Each side of the robot's turret is closed by a large formed cover on a foam gasket. We need the frame that the gasket seals on, 100 a year.

Take the shoulder axis as origin, y up. The outline is drawn taut round five circles: radius 176 at (0, 0), 200 at (±100, −264) and 95 at (±205, −385). The frame stands on the end of the turret's 8 mm skin, whose outside follows the same line. Along the flat bottom, between x = ±205, there is no skin, and it stands on the end of the 20 mm deck, flush with that line. The gasket covers a band from 2 to 22 mm inside the outline. The cover has 22 evenly spaced holes for M5 on a line 11 mm inside it, the first at the top. Drives are fitted through the middle, so come no further in than 50 mm. Along the flat bottom stay under 40 mm, as a pressure gauge reaches out through the opening there. Inside is clean air at 5 mbar, outside is paint mist, and nothing may leak past the screws.

The pressure on the cover is small: at most 0.6 × 0.656 m × 500 Pa = 197 N, or 9 N a screw. What counts is an even, unbroken seat for the foam.

I cut a closed ring from 12 mm S235 by laser. It is 34 mm wide, so the gasket's inner edge at 22 mm has 12 mm of steel to spare, the drives still pass, and the gauge has 6 mm of room. It welds to the ends of the skin and the deck in one unbroken run, so that no air escapes under it.

The 22 M5 threads come every 92 mm along the screw line. They are blind, 7 mm deep, and the drill's point stops about 2 mm short of the back. No air can escape along a thread, even with a screw missing. The holes are drilled from a jig after welding, so that they match the cover whatever the weld has pulled.

CAD program (CadQuery, mm):

```python
"""Turret rim."""

from math import acos, atan2, cos, sin
import cadquery as cq

PITCH = {3: 0.5, 4: 0.7, 5: 0.8, 6: 1, 8: 1.25, 10: 1.5, 12: 1.75, 16: 2}
PEAR = [(0, 0, 176), (-100, -264, 200), (-205, -385, 95), (205, -385, 95), (100, -264, 200)]
RIM_T = 12
RIM_W = 34


def taut_outline(circles, grow=0):
    """The edges of the outline drawn taut round circles (x, y, r), anticlockwise; the last is the arc on the first circle."""
    rounds = [(cq.Vector(x, y), r + grow) for x, y, r in circles]
    lines = []
    for (p, r), (q, s) in zip(rounds, rounds[1:] + rounds[:1]):
        way = atan2((q - p).y, (q - p).x) - acos((r - s) / (q - p).Length)
        out = cq.Vector(cos(way), sin(way))
        lines.append((p + out * r, q + out * s))
    edges = []
    for (a, b), (c, _) in zip(lines, lines[1:] + lines[:1]):
        edges += [cq.Edge.makeLine(a, b), cq.Edge.makeTangentArc(b, b - a, c)]
    return edges


def tapped(body, points, m, face, depth):
    """Blind threads down from a face; the tap drill goes two pitches further."""
    core = round(m - PITCH[m] + 0.01, 1)
    drill = depth + 2 * PITCH[m]
    tool = (
        cq.Workplane("XZ")
        .polyline([
            (0, face),
            (m / 2, face),
            (m / 2, face - depth),
            (core / 2, face - depth),
            (core / 2, face - drill),
            (0, face - drill - 0.3 * core),
        ])
        .close()
        .revolve(360, (0, 0), (0, 1))
        .val()
    )
    return body.cut(cq.Workplane("XY").pushPoints(points).eachpoint(lambda loc: tool.moved(loc)))


def spaced(edges, count):
    """Points at even steps round an outline, beginning at the middle of its last edge."""
    total = sum(e.Length() for e in edges)
    points = []
    for k in range(count):
        along = (k * total / count - edges[-1].Length() / 2) % total
        for edge in edges:
            if along <= edge.Length():
                break
            along -= edge.Length()
        at = edge.positionAt(along / edge.Length())
        points.append((round(at.x, 1), round(at.y, 1)))
    return points


COVER_SCREWS = spaced(taut_outline(PEAR, -11), 22)

rim = (
    cq.Workplane("XY")
    .newObject([cq.Wire.assembleEdges(taut_outline(PEAR)), cq.Wire.assembleEdges(taut_outline(PEAR, -RIM_W))])
    .toPending()
    .extrude(RIM_T)
)

result = tapped(rim, COVER_SCREWS, 5, RIM_T, 7)
```
